Customers will bolt and unbolt grippers here for years: it's the end plate of a 7 kg handling arm, between the last reducer and the tool.

Datum is the reducer's output face, 64 mm across, with angles from the tool's pin. The reducer has a nose 30 mm in diameter and 2 mm high, and eight M2.5 threads on a 54 mm circle at 22.5° and every 45° on. Grippers centre on a 64 mm rim. They use M4 screws on the same 54 mm circle, 7.5° to either side of every 45° step, and a 4 mm pin 20 mm off centre at 0°. The tool face must be flat and no more than 10 mm out. At 270° a 4 mm gauge blade has to enter the rim from the front, to set the axis to zero.

Peaks are 23 N m about the axis and 34 N m of tilt. Splashes are likely. 400 a year.

Threads that are used for years want steel, and splashes want one that resists rust: stainless 1.4057, tempered to 800 MPa, turned, drilled and passivated. Blackened C45 would be cheaper, but blackening alone won't keep splashes from rusting it, and its oil would have to be renewed at each change of gripper or sooner. Stainless threads can seize, so the manual asks for grease on the gripper's screws.

The disc is 64 mm across and 6.5 mm thick. The thickness comes from the M2.5 screws, whose heads sink 3 mm, 0.5 below the tool face, and keep 3.5 mm of steel under them. It also gives the M4 threads 1.6 diameters. Eight M2.5 of class 10.9 at about 2.2 kN hold 8 × 2,200 × 0.1 × 0.027 = 48 N m by friction, even with grease between plate and reducer: twice the peak. The grease is needed: these screws and the reducer's face are of plain steel, which rusts the sooner against stainless, so the face is greased and the counterbores are filled at assembly.

All 24 screw holes share the 54 mm circle at 15° steps: every third is a 5.3 mm counterbore, and the other sixteen are M4, tapped through. The tightest wall between neighbours is 2.4 mm. The M4 threads have no bottom of their own: a gripper screw that reaches in more than 6.5 mm meets the reducer's face, where it pushes the plate off and leaves the gripper loose. A blind hole would only stop the screw sooner, so its reach is limited to 6 mm: the manual says so, and "M4 MAX 6" is laser-marked in the middle of the tool face.

A 30 mm recess, 2.5 mm deep, centres the plate on the nose without touching its end. The pin hole is reamed through. A 4 mm slot, 3 mm deep, opens the rim at 270° for the blade. The rim's front edge has a 1 mm chamfer to lead grippers on.

The model, in FreeCAD:

```python
"""Tool flange, of stainless steel 1.4057."""

import math

import FreeCAD as App
import Part
from FreeCAD import Vector

X, Y, Z = Vector(1, 0, 0), Vector(0, 1, 0), Vector(0, 0, 1)
CLEARANCE = {2.5: 2.9}  # ISO 273 medium
COUNTERBORE = {2.5: 5.3}
LEAD = 0.5  # lead-in chamfer of bores and spigots

# The reducer's inner ring: diameter, bolt circle, screw, count
INNER = (64, 54, 2.5, 8)
NOSE = (30, 2)  # pilot on the ring: diameter, height
GRIP, SINK = 3.5, 3  # under the heads of the ring screws, and their counterbore


def ring(circle, count, z=0.0, start=None):
    """Points of a bolt circle; unless told, they straddle the x axis."""
    start = 180 / count if start is None else start
    angles = [math.radians(start + 360 * k / count) for k in range(count)]
    return [Vector(circle / 2 * math.cos(a), circle / 2 * math.sin(a), z) for a in angles]


WRIST = 90
TOOL_FLANGE, TOOL_HOLES, TOOL_THREAD = WRIST - 83.5, 24, 4
TOOL_PIN = Vector(20, 0, TOOL_FLANGE)  # 4 H7: it clocks the tool, which is centred on the flange's rim, 64 h7
TOOL_PIN_D = 4
ZERO_GAUGE = 4


def rod(d, start, end):
    """A round bar, d across."""
    way = end - start
    return Part.makeCylinder(d / 2, way.Length, start, way)


def zero_slot(middle, depth):
    """Across the edge of a round face."""
    length, radius = 11, 1.2
    corner = middle - X * (ZERO_GAUGE / 2) - Y * (length / 2) - Z * depth
    slot = Part.makeBox(ZERO_GAUGE, length, depth + 0.1, corner)
    upright = [e for e in slot.Edges if e.BoundBox.ZLength > depth / 2]
    return slot.makeFillet(radius, upright)


def turn(profile):
    """Revolves a profile of (radius, z) about z."""
    points = [Vector(r, 0, z) for r, z in profile]
    face = Part.Face(Part.makePolygon(points + points[:1]))
    return face.revolve(Vector(), Z, 360)


def tool_flange_profile():
    r, (nose, high) = INNER[0] / 2, NOSE
    return [(nose / 2 + LEAD, 0), (r, 0), (r, TOOL_FLANGE - 1), (r - 1, TOOL_FLANGE), (0, TOOL_FLANGE), (0, high + 0.5), (nose / 2, high + 0.5), (nose / 2, LEAD)]


def tool_threads():
    """Every third place of the tool face's circle takes one of the flange's own screws."""
    _, circle, _, count = INNER
    places = ring(circle, TOOL_HOLES, TOOL_FLANGE, 180 / count)
    return [p for k, p in enumerate(places) if k % (TOOL_HOLES // count)]


_, circle, screw, count = INNER
tools = []

# Clearance holes, and counterbores where the heads are sunk
for p in ring(circle, count, GRIP):
    tools.append(rod(COUNTERBORE[screw], p, p + Z * (SINK + 0.1)))
    tools.append(rod(CLEARANCE[screw], p + Z * 0.1, p - Z * (GRIP + 0.1)))

# Threads at their major diameter
for p in tool_threads():
    tools.append(rod(TOOL_THREAD, p + Z * 0.1, p - Z * (TOOL_FLANGE + 2)))  # right through: a gripper's screws may reach in 6 mm, as the tool face is marked

tools.append(rod(TOOL_PIN_D, TOOL_PIN + Z * 0.1, TOOL_PIN - Z * (TOOL_FLANGE + 1)))
tools.append(zero_slot(Vector(0, -(INNER[0] / 2 + 3), TOOL_FLANGE), 3))

flange = turn(tool_flange_profile())
for tool in tools:
    flange = flange.cut(tool)

result = flange
Part.show(result)
```
